This part is the output of a robot joint. It takes torque from a gear's flexible cup and passes it to the next link, 157 Nm at peak and 200 Nm in an emergency stop.

Measure from the front face, which the link bolts to. The link has a 63 mm H7 pilot, twelve M4 screws on a 55 mm circle and a 3 mm dowel. A 63 mm lip seal runs from 3 to 6 mm. A crossed roller bearing of 50 mm bore starts at 10 mm. A clamp ring fills the back of that bore from 19 mm on. The cup's boss, bored 20 mm, lies from 26 to 31 mm. Eight M6 × 20 screws on a 30 mm circle pass through boss and ring.

A 14 mm tube must be held rigidly from 4 mm on and run true with the bearing. A 5 mm cable passes through it. The rear is greased. Each robot has two, so we make 1,200 a year.

Four round surfaces must share one axis: the seal's track, the bearing's seat, the cup's pilot and the tube's socket. I turn the part from C45 in two chuckings, one for each end, and drill it. Then I screw its front face to a faceplate and grind those four in that one holding. Steel also gives the threads their strength. At 200 Nm and a friction of 0.15, each M6 must clamp with 200 / (8 × 0.15 × 0.015) = 11 kN, and each M4 with 4 kN.

The front disc is 62.9 mm across and 10 mm thick, with M4 threads right through. The bearing's seat is 50.01 mm, a light press. It ends at 18.9 mm, 0.1 mm short of the clamp ring, so the ring meets the bearing first and the screws then spring it down.

The tube's socket is 13.98 mm, which presses it in over 15 mm. Inside the thin 19.99 mm pilot I open the bore to 14.2 mm. There the press would swell the pilot and jam the cup.

CAD program (CadQuery, mm):

```python
"""Output flange 25. Its front face lies at z = -13 and its rear toward +z; z = 0 is where the whole joint drive is bolted into its housing. The seal's track, the bearing's k5 seat, the flexspline's pilot and the cable tube's socket are ground together; stock is what they have on them before that.
The socket is relieved inside the thin pilot, which the tube's press would swell."""

import math
import cadquery as cq

PITCH = {2: 0.4, 2.5: 0.45, 3: 0.5, 4: 0.7, 5: 0.8, 6: 1, 8: 1.25, 10: 0.75, 12: 1, 16: 1.5}  # coarse up to M8, fine from M10 on
DRILL_POINT = 140
GEAR_PLAY = 0.01
LINK_PLAY = 0.1
LEAD_IN = 0.4
PRESS = -0.02
BEARING_FIT = 0.01
INNER_NIP = 0.1  # the inner clamp ring's plug stands off the output flange until its screws spring it down


class Drive:
    """One size of joint drive. z = 0 is the face that it is bolted to; the output lies at -z, the motor at +z."""

    def __init__(self, cup, cup_screws, main_bearing, output_d, link_screws, tube_d, tube_bearing):
        self.cup = cup  # flexspline: length below the circular spline; boss diameter, thickness, bore
        self.cup_screws = cup_screws  # circle, count, thread, length
        self.main_bearing = main_bearing  # bore, outside, width, rollers' circle
        self.output_d = output_d
        self.link_screws = link_screws
        self.tube_d = tube_d
        self.tube_bearing = tube_bearing  # number, bore, outside, width
        self.bearing_z = BEARING_FACE + self.main_bearing[2]
        self.clamp_z = self.bearing_z - round(0.3 * self.main_bearing[2])
        self.cup_z = self.bearing_z + CLAMP_T
        self.journal = self.tube_bearing[1]


CLAMP_T = 3
BEARING_FACE = -3
OUTPUT_Z = -13
TUBE_Z = -9
OUTPUT_PIN = 3
PIN_L = 8
LARGE = Drive(cup=(21.8, 40, 5, 20), cup_screws=(30, 8, 6, 20), main_bearing=(50, 80, 13, 64.3), output_d=63,
              link_screws=(55, 12, 4, 16), tube_d=14, tube_bearing=(6701, 12, 18, 4))


def turned(*points):
    """A turned piece, from the points (radius, z) of half its section."""
    return cq.Workplane("XZ").polyline(points).close().revolve(360, (0, 0, 0), (0, 1, 0))


def drill_point(d):
    return d / 2 / math.tan(math.radians(DRILL_POINT / 2))


def drilled(d, depth):
    """A hole down from z = 0 that ends in the drill's point."""
    return turned((0, 0), (d / 2, 0), (d / 2, -depth), (0, -depth - drill_point(d)))


def tapped(m, depth):
    """A blind thread down from z = 0, drilled two pitches deeper."""
    core, deep = m - PITCH[m], depth + 2 * PITCH[m]
    return turned((0, 0), (m / 2, 0), (m / 2, -depth), (core / 2, -depth), (core / 2, -deep), (0, -deep - drill_point(core)))


def circle_of(screws, z):
    """The places of a ring of screws (circle, count, ...)."""
    return cq.Workplane("XY", origin=(0, 0, z)).polarArray(screws[0] / 2, 0, 360, screws[1])


j = LARGE
stock = 0.0

seat, track, edge = j.main_bearing[0] + BEARING_FIT + stock, j.output_d - LINK_PLAY + stock, LEAD_IN + stock / 2
pilot, back, top = j.cup[3] - GEAR_PLAY + stock, j.clamp_z - INNER_NIP, j.cup_z + j.cup[2] - 0.5
screw_tip, socket, relief = j.cup_z + j.cup[2] - j.cup_screws[3], j.tube_d + PRESS - stock, j.tube_d + 0.2

flange = (
    cq.Workplane("XY", origin=(0, 0, OUTPUT_Z))
    .circle(track / 2).extrude(BEARING_FACE - OUTPUT_Z)
    .edges("%CIRCLE").chamfer(edge)
    .union(
        cq.Workplane("XY", origin=(0, 0, BEARING_FACE))
        .circle(seat / 2).extrude(back - BEARING_FACE)
        .faces(">Z").edges().chamfer(edge)
    )
    .union(
        cq.Workplane("XY", origin=(0, 0, back))
        .circle(pilot / 2).extrude(top - back)
        .faces(">Z").edges().chamfer(edge)
    )
)

bore = turned(
    (0, OUTPUT_Z), (j.journal / 2 + 1.5, OUTPUT_Z), (j.journal / 2, OUTPUT_Z + 1.5), (j.journal / 2, TUBE_Z),
    (socket / 2, TUBE_Z), (socket / 2, j.clamp_z), (relief / 2, j.clamp_z + 1),
    (relief / 2, top - 0.2), (relief / 2 + 0.2, top), (0, top),
)
link_holes = circle_of(j.link_screws, OUTPUT_Z).circle(j.link_screws[2] / 2).extrude(BEARING_FACE - OUTPUT_Z)

# The dowel's place, midway between two screws of a ring.
pin_hole = (
    drilled(OUTPUT_PIN + PRESS, PIN_L / 2 + 1)
    .rotate((0, 0, 0), (1, 0, 0), 180)
    .translate((j.link_screws[0] / 2, 0, OUTPUT_Z))
    .rotate((0, 0, 0), (0, 0, 1), 180 / j.link_screws[1])
)

thread = tapped(j.cup_screws[2], j.clamp_z - screw_tip + 1.5).val()
cup_threads = circle_of(j.cup_screws, back).eachpoint(lambda place: thread.moved(place), useLocalCoordinates=True)

result = flange.cut(bore).cut(link_holes).cut(pin_hole).cut(cup_threads)
```
